- Purpose: backbone of a small vehicle's axle. A wishbone sleeve turns on it, and in one of the two places it also houses the drive shaft.
- Datum: the end at the axle; z runs along the tube to its far end at 80.
- Housings hold it from z = 0 to 18 and from 64 to 80. Between them a sleeve of 19.4 mm bore rolls 4.4 degrees each way.
- Each housing has two opposed clearance holes for M3 screws, at z = 10 and z = 70. The screw heads sit 15.6 mm from the axis; the screws are 10 long.
- Bearings, 5 x 16 x 5, sit flush in both ends. The shaft between them is 6.35 mm thick.
- Loads: 333 N radially on the bearing at z = 0; 4 N m of wheel torque, as bending.
- Grease inside, splashes outside. Two a year.

Bearings at both ends need a common axis and a round outside for the sleeve, so this is lathe work. Bright aluminium bar of 19.05 mm already has the running surface; only the ends and the inside are turned.

Each end is bored 15.99 mm, a light press for a 16 mm bearing, and 5 mm deep. Behind it a 13 mm recess, 0.5 deep, keeps the shoulder clear of the bearing's seal. The wall around the bearing is 1.5 mm, and the housings support it there.

The middle bore is only 9 mm. It clears the shaft by 1.3 mm all round and leaves a 5 mm wall for M3 threads. The screw tips stop 5.6 mm from the axis, so they have 3.9 mm of thread and stay out of the bore. Both ends are alike, so it can't be fitted backwards.

The part in CadQuery (millimetres):

```python
"""Axle tube."""

import cadquery as cq

TUBE_FROM, TUBE_TO, TUBE_D, TUBE_BORE, TUBE_SCREW, TUBE_STEP = 25, 105, 19.05, 9, 10, 0.5
BEARINGS = {"625": (5, 16, 5), "685": (5, 11, 5), "688": (8, 16, 5), "6800": (10, 19, 5)}

length, r, (_, outside, width) = TUBE_TO - TUBE_FROM, TUBE_D / 2, BEARINGS["625"]
fit = outside / 2 - 0.005
half = [
    (TUBE_BORE / 2, width + TUBE_STEP),
    (fit - 1.5, width + TUBE_STEP),
    (fit - 1.5, width),
    (fit, width),
    (fit, 0.3),
    (fit + 0.3, 0),
    (r - 0.3, 0),
    (r, 0.3),
]
tube = (
    cq.Workplane("XZ")
    .polyline(half + [(x, length - z) for x, z in half[::-1]])
    .close()
    .revolve(360, (0, 0), (0, 1))
)
screws = (
    cq.Workplane("YZ")
    .pushPoints([(0, TUBE_SCREW), (0, length - TUBE_SCREW)])
    .circle(3 / 2)
    .extrude(TUBE_D, both=True)
)

result = tube.cut(screws)
```
